- One of two upright plates that hold a racing quadcopter's nose camera between them. Left and right should be the same piece.
- Datum: craft centre, y aft, and z up from the underside of the frame's 2 mm floor plate.
- Floor slot: 4.1 × 2.1 mm, centred at y = -38.5.
- The arms' top faces lie at z = 6, from y = -35 aft. Another plate lies on them from y = -25.3 aft.
- Roof plate from z = 33.5 to 35.5, with a slot of 5.1 × 2.1 mm centred at y = -30.
- A rubber strip, 1 mm thick and 9 mm long, goes between this plate and the roof at y = -38.5, to be squeezed 0.2 mm.
- The camera pivots on an M2 screw at y = -36.5, z = 16.7, which also clamps it.
- The camera weighs 10 g and sees 73 m/s², vibration and crashes.
- 2,000 a year.

The floor and roof already pin this plate from both ends, so it needs no screws of its own. It is a flat profile in 2 mm phenolic laminate, which fits the 2.1 mm slots, and being flat it serves either side.

The lower tab is 4 mm long and fills the floor's thickness; the upper one is 5 mm long and ends flush with the roof. Ahead of the lower tab the plate stands on the floor. Behind the tab it steps up to z = 6 and rests on the arm, ending at y = -26, short of the next plate.

The top shoulder is at z = 32.7. That leaves 0.8 mm under the roof for the 1 mm strip, so the roof seats on its own supports and the rubber takes up the play.

Inside corners have 0.8 mm radii, and a round relief at the foot lets it seat in spite of the cutter's radius. The pivot hole is 2.2 mm.

CAD program (CadQuery, mm):

```python
"""Camera plate. Drawn flat: x runs aft and y up, as the plate stands in the frame; y = 0 lies 2 mm below the floor plate's underside."""

import cadquery as cq

PAD_T, LOWER_T, ARM_T, BRACKET_T, POST_L, TOP_T, SIDE_T = 2, 2, 4, 1.5, 26, 2, 2
LOWER_Z = PAD_T
ARM_Z = LOWER_Z + LOWER_T
DECK_Z = ARM_Z + ARM_T
POST_Z = DECK_Z + BRACKET_T
TOP_Z = POST_Z + POST_L
ROOF_Z = TOP_Z + TOP_T
M2_HOLE = 2.2
NOSE_Y = -42.5
RELIEF = 1.6  # dog-bones and the narrowest cuts, for a 1.5 mm cutter
STRIP_T = 1
STRIP_SQUEEZE = 0.2
FOOT_TAB = 4
FOOT_TAB_Y = -38.5
HEAD_TAB = 5
HEAD_TAB_Y = -30
PIVOT_Y = -36.5
PIVOT_Z = 18.7
SIDE_BACK = -26

front, brow, shoulder = NOSE_Y + 0.2, -44.4, TOP_Z - STRIP_T + STRIP_SQUEEZE  # the top plate seats on the standoffs, and squeezes the strip
foot = (FOOT_TAB_Y - FOOT_TAB / 2, FOOT_TAB_Y + FOOT_TAB / 2)
head = (HEAD_TAB_Y - HEAD_TAB / 2, HEAD_TAB_Y + HEAD_TAB / 2)
plate = (
    cq.Workplane("XY")
    .moveTo(front, ARM_Z)
    .lineTo(foot[0], ARM_Z)
    .threePointArc((foot[0] + RELIEF / 2, ARM_Z - RELIEF / 2), (foot[0], ARM_Z - RELIEF))  # a relief lets the foot seat
    .lineTo(foot[0], LOWER_Z)
    .lineTo(foot[1], LOWER_Z)
    .lineTo(foot[1], DECK_Z)
    .lineTo(SIDE_BACK, DECK_Z)
    .lineTo(SIDE_BACK, shoulder)
    .lineTo(head[1], shoulder)
    .lineTo(head[1], ROOF_Z)
    .lineTo(head[0], ROOF_Z)
    .lineTo(head[0], shoulder)
    .lineTo(brow, shoulder)
    .threePointArc((front - 0.1, PIVOT_Z), (front, ARM_Z))
    .close()
    .moveTo(PIVOT_Y, PIVOT_Z)
    .circle(M2_HOLE / 2)
    .extrude(SIDE_T)
)
corners = [
    plate.edges(cq.selectors.NearestToPointSelector((*corner, SIDE_T / 2))).val()
    for corner in ((foot[1], DECK_Z), (head[0], shoulder), (head[1], shoulder))
]
plate = plate.newObject(corners).fillet(RELIEF / 2)

result = plate
```
